The first boom of a demolition robot's arm is a box between two side plates, 220 mm apart inside. This piece closes the box on its front and covers the heel below the pivot.

Take the boom's foot pivot as datum, X up the boom and Y toward its back. A cross tube of 80 mm diameter lies at (355, −39). The pivot hub is 84 mm in diameter. The side plates' front edge runs from about (332, −90) to (−20, −61), then round a heel of 65 mm radius centred at (−112, 38).

Eight hoses of 20 mm lie on the outside. A hose comb holds them there with two M8 screws, 102 mm apart across the boom, 55 mm from the tube end.

Slewing twists the box with up to 4.5 kN m. Rubble falls on it. Sixty a year.

To close the box against twist and cover the heel, the plate runs unbroken from the cross tube past the hub. A 10 mm S355 plate does that with one bend of about 20 degrees at an inside radius of 25 mm. Two flat plates would need a weld across the boom just where it turns.

It is 220 mm wide, to fit between the sides. The straight part is 350 mm long and the heel part 130 mm. The inner face passes the hub with about 5 mm of room, so the plate needs no cut-out there. The outer face stays inside the side plates' edges, which leaves a ledge for the long welds.

The two M8 holes for the comb are tapped straight into the 10 mm plate. Nuts could not be reached once the box is closed.

The model, in CadQuery:

```python
"""Boom 1 front."""

import math
import cadquery as cq


def polar(radius, angle, centre=(0, 0)):
    return (centre[0] + radius * math.cos(math.radians(angle)), centre[1] + radius * math.sin(math.radians(angle)))


def grid(xs, ys):
    return [(x, y) for x in xs for y in ys]


def heading(a, b):
    return math.degrees(math.atan2(b[1] - a[1], b[0] - a[0]))


COMB_X = -285
COMB_BOLTS = grid((COMB_X,), (-51, 51))
BOOM1_IN = 110
BOOM1_WEB_T = 10
BOOM1_TUBE_AT, BOOM1_TUBE = (355, -39), (80, 12)  # a thick tube closes the box against the slew's torque, and the welds run round it without an end
BOOM1_FRONT = [polar(BOOM1_TUBE[0] / 2, -125, BOOM1_TUBE_AT), (-17, -46), (-136, 7)]
BOOM1_COMB_AT = 55  # from the plate's tube end to the hose comb: so near it that the hoses have room to loop round the heel


def left_turn(a, b, c):
    return (heading(b, c) - heading(a, b) + 180) % 360 - 180


def beside(points, distance):
    """The line that runs that far to the left of an open line."""
    out = [polar(distance, heading(*points[:2]) + 90, points[0])]
    for a, b, c in zip(points, points[1:], points[2:]):
        turn = left_turn(a, b, c)
        out.append(polar(distance / math.cos(math.radians(turn / 2)), heading(a, b) + turn / 2 + 90, b))
    return out + [polar(distance, heading(*points[-2:]) + 90, points[-1])]


BOOM1_BACK = beside(BOOM1_FRONT, BOOM1_WEB_T)
ALONG = heading(*BOOM1_FRONT[:2])
BOOM1_COMB = cq.Plane(
    origin=(*polar(BOOM1_COMB_AT, ALONG, BOOM1_BACK[0]), 0),
    xDir=(*polar(1, ALONG), 0),
    normal=(*polar(1, ALONG + 90), 0),
)  # X toward the foot, Z off the plate

# the bent strip, with an inside radius of 25
plate = (
    cq.Workplane("XY")
    .polyline(BOOM1_FRONT + BOOM1_BACK[::-1])
    .close()
    .extrude(BOOM1_IN, both=True)
    .edges(cq.selectors.NearestToPointSelector((*BOOM1_FRONT[1], 0)))
    .fillet(25)
    .edges(cq.selectors.NearestToPointSelector((*BOOM1_BACK[1], 0)))
    .fillet(25 + BOOM1_WEB_T)
)

# bolt holes of the hose comb
plate = (
    plate.copyWorkplane(cq.Workplane(BOOM1_COMB))
    .pushPoints([(0, y) for _, y in COMB_BOLTS])
    .hole(8, BOOM1_WEB_T)
)

result = plate
```
